An engraver's table needs a rear ruler that is also the fence against which thin plates are pushed. Take the zero corner of the work field as datum, with x to the right and y to the rear.

The ruler's front edge lies on y = 0. A 1.5 mm mat fills the field in front of it, and plates as thin as 0.5 mm lie on that mat. A side ruler, 25.4 mm wide, meets it from the front, left of x = 0. The table has T-slots for M5 nuts at x = -7.5, 147.5, 302.5, 457.5 and 612.5; the nuts slide to any y. The table ends at x = -38.5 and x = 643.5.

Users read inches, to an eighth, over the full 24 inches. The spindle's nose rides on the plate and comes right up to the ruler, so keep it low; the nose's flat end is 4.6 mm across, and a 45 degree cone widens it upward. Fingers and plates rub along it daily. We need 60 a year.

A flat strip does both jobs. It is 25.4 mm wide and runs from x = -25.4, flush with the side ruler's outer edge, to x = 640. At 2 mm thick it stands 0.5 mm above the mat, level with the thinnest plate, so that the nose passes over its edge from every plate. A 2.5 mm strip would stand 0.5 mm above such a plate, and the nose's cone would strike it once the spindle's axis was 2.3 + 0.5 = 2.8 mm from the fence. Below its broken edge the 2 mm strip still has 0.5 - 0.2 = 0.3 mm of upright face to stop a 0.5 mm plate. If sheet and mat vary and leave a step of up to 0.2 mm, the nose's cone rides up the broken edge, and the cut is shallower there by as much. I ask the side ruler's designer for 2 mm too, since the nose comes up to that ruler as well.

I choose 5052 sheet, because one laser run engraves the ticks and cuts the outline, so scale and edge share one setting. The laser leaves the edges sharp, and fingers rub along them daily, so all are deburred and the outline's upper ones broken by 0.2 mm before the ruler is fitted. The ticks start at the front edge, where the plate lies: 12 mm long at each inch, 8.5 at halves, 5.5 at quarters and 3 at eighths. They are 0.3 mm wide and 0.3 mm deep, cut in so that rubbing doesn't wipe them off. They run to 25 inches.

Five 5.5 mm holes at y = 14.5 match the slots.

CAD program (build123d, mm):

```python
"""Rear ruler."""

from build123d import *

INCH = 25.4
UP = (0, 0, 1)
CLEARANCE = {2: 2.4, 3: 3.4, 4: 4.5, 5: 5.5, 6: 6.6, 8: 9}
COUNTERBORE = {3: 6, 4: 7.5, 5: 9.5, 6: 10.5, 8: 14}
SLOT_PITCH = 77.5
ZERO_X, ZERO_Y = -302.5, 63.5  # the corner between the rulers
MAT_T = 1.5
RULER_W = INCH
REAR_RULER_L = 640
RULER_T = MAT_T + 0.5  # the rulers stand over the mat as a fence for the work, level with the thinnest plate so that the nose passes
RULER_EDGE = 0.2  # upper edges, broken for the fingers after the laser; deburr all others
TICK_W, TICK_DEPTH, TICKS = 0.3, 0.3, (12, 3, 5.5, 3, 8.5, 3, 5.5, 3)  # eighths of an inch
REAR_RULER_HOLES = [(k * SLOT_PITCH, 78) for k in (-4, -2, 0, 4, 2)]


def toward(at, out, x=None):
    """A place whose z axis points along out."""
    return Plane(at, x_dir=x, z_dir=out).location


def slab(x, y, z, radius=0, along=Axis.Z, mode=Mode.ADD):
    """A block between two x, two y and two z, with its edges along one axis rounded."""
    block = Solid.make_box(*(max(v) - min(v) for v in (x, y, z)), Plane((min(x), min(y), min(z))))
    add(block.fillet(radius, block.edges().filter_by(along)) if radius else block, mode=mode)


def drilled(points, out, d, depth, lead=0):
    """Holes into a face that looks along out; lead chamfers their mouths."""
    below = (Align.CENTER, Align.CENTER, Align.MAX)
    with Locations(*[toward(p, out) for p in points]):
        Cylinder(d / 2, depth, align=below, mode=Mode.SUBTRACT)
        if lead:
            Cone(d / 2, d / 2 + lead, lead, align=below, mode=Mode.SUBTRACT)


def screw_holes(points, out, d, depth, sunk=0):
    drilled(points, out, CLEARANCE[d], depth)
    if sunk:
        drilled(points, out, COUNTERBORE[d], sunk)


def ticks(length):
    """Place and length of each tick along a ruler."""
    step = INCH / len(TICKS)
    return [(k * step, TICKS[k % len(TICKS)]) for k in range(1, int((length - 2) / step) + 1)]


with BuildPart() as ruler:
    slab((-RULER_W, REAR_RULER_L), (0, RULER_W), (0, RULER_T))
    chamfer(ruler.faces().sort_by(Axis.Z)[-1].edges(), RULER_EDGE)
    screw_holes([(x - ZERO_X, y - ZERO_Y, RULER_T) for x, y in REAR_RULER_HOLES], UP, 5, RULER_T)
    with BuildSketch(Plane.XY.offset(RULER_T)):
        add([Pos(x, length / 2) * Face.make_rect(TICK_W, length) for x, length in ticks(REAR_RULER_L)])
    extrude(amount=-TICK_DEPTH, mode=Mode.SUBTRACT)

result = ruler.part
```
